- Stands between the child's legs in a high chair, so that an unbuckled child cannot slide out under the tray.
- Datum: the post's centreline; heights from the seat's hinge rod axis.
- Seat shell: a socket open from below, 58.7 × 36.7 mm at −27 and narrowing 2.4° a side up to +14. Its corners are rounded by 11.3 mm at −27 and 9.6 mm at +14. Two bosses for 3.5 mm screws, 67 apart across the seat, end at −27.
- Cushion: opening 56 × 34, top at +32.
- Padded seat sides: 127 each way from the centre. The tray's underside is at +167.
- Load: 150 N forwards at the top.
- Food, drink and skin contact; no sharp edges.
- 40,000 a year.

A push of 150 N at the top is the worst load, and it should not hang on the screws. The post goes in from below, and its 2.4° taper fills the socket with 0.2 mm of play a side, so the socket takes the bending. A 3 mm flange beneath keeps it from being pulled up, and two screws only hold it there.

It rises to +112, which is 80 mm above the cushion. Beside it, about 100 mm is left for each leg.

With 3 mm walls, the section at the socket's upper edge has a modulus of about 4,600 mm³. The stress is 150 × 98 / 4,600 = 3 MPa, so plain PP is ample.

The same taper serves as draft for the mould, inside and out. The post is hollow, open only underneath where food does not fall, and its top edge is rounded by 4.5 mm.

CAD program (FreeCAD, mm):

```python
"""Crotch post."""

from math import radians, tan
import FreeCAD as App
import Part
from FreeCAD import Vector

WALL = 3
SMALL_HOLE = 3.8
DECK = -27
CROTCH_SIZE = (56, 34)
CROTCH_HEIGHT = 112
CROTCH_TAPER = 2.4
CROTCH_SCREW = 33.5


def post_outline(more):
    """The crotch post's root, level with the deck."""
    more -= DECK * tan(radians(CROTCH_TAPER))
    return CROTCH_SIZE[0] + 2 * more, CROTCH_SIZE[1] + 2 * more, 10 + more


def tapered(outline, z):
    """A rounded rectangle raised from z, narrowing by the crotch taper."""
    length, width, radius = outline
    height = CROTCH_HEIGHT - DECK
    inset = height * tan(radians(CROTCH_TAPER))
    top = z + height
    # centres of the corner cones
    x = length / 2 - radius
    y = width / 2 - radius

    along_y = Part.Face(Part.makePolygon([
        Vector(-length / 2, -y, z),
        Vector(length / 2, -y, z),
        Vector(length / 2 - inset, -y, top),
        Vector(-length / 2 + inset, -y, top),
        Vector(-length / 2, -y, z),
    ])).extrude(Vector(0, 2 * y, 0))
    along_x = Part.Face(Part.makePolygon([
        Vector(-x, -width / 2, z),
        Vector(-x, width / 2, z),
        Vector(-x, width / 2 - inset, top),
        Vector(-x, -width / 2 + inset, top),
        Vector(-x, -width / 2, z),
    ])).extrude(Vector(2 * x, 0, 0))

    corners = []
    for cx, cy, angle in ((x, y, 0), (-x, y, 90), (-x, -y, 180), (x, -y, 270)):
        corner = Part.makeCone(
            radius, radius - inset, height, Vector(0, 0, 0), Vector(0, 0, 1), 90
        )
        corner.Placement = App.Placement(
            Vector(cx, cy, z), App.Rotation(Vector(0, 0, 1), angle)
        )
        corners.append(corner)

    return along_y.multiFuse([along_x] + corners).removeSplitter().Solids[0]


post = tapered(post_outline(0), DECK)
post = post.makeFillet(
    4.5,
    [e for e in post.Edges if all(v.Z > CROTCH_HEIGHT - 0.01 for v in e.Vertexes)],
)

# flange under the socket
flange_length = 2 * CROTCH_SCREW + 12
flange_width = CROTCH_SIZE[1] + 7
flange = Part.makeBox(
    flange_length,
    flange_width,
    WALL,
    Vector(-flange_length / 2, -flange_width / 2, DECK - WALL),
)
flange = flange.makeFillet(
    8,
    [e for e in flange.Edges if abs(e.Vertexes[0].Z - e.Vertexes[1].Z) > WALL / 2],
)

socket = tapered(post_outline(-WALL), DECK - WALL)

holes = [
    Part.makeCylinder(SMALL_HOLE / 2, WALL + 2, Vector(x, 0, DECK - WALL - 1))
    for x in (-CROTCH_SCREW, CROTCH_SCREW)
]

result = post.fuse(flange).cut(socket)
for hole in holes:
    result = result.cut(hole)
result = result.removeSplitter()

Part.show(result)
```
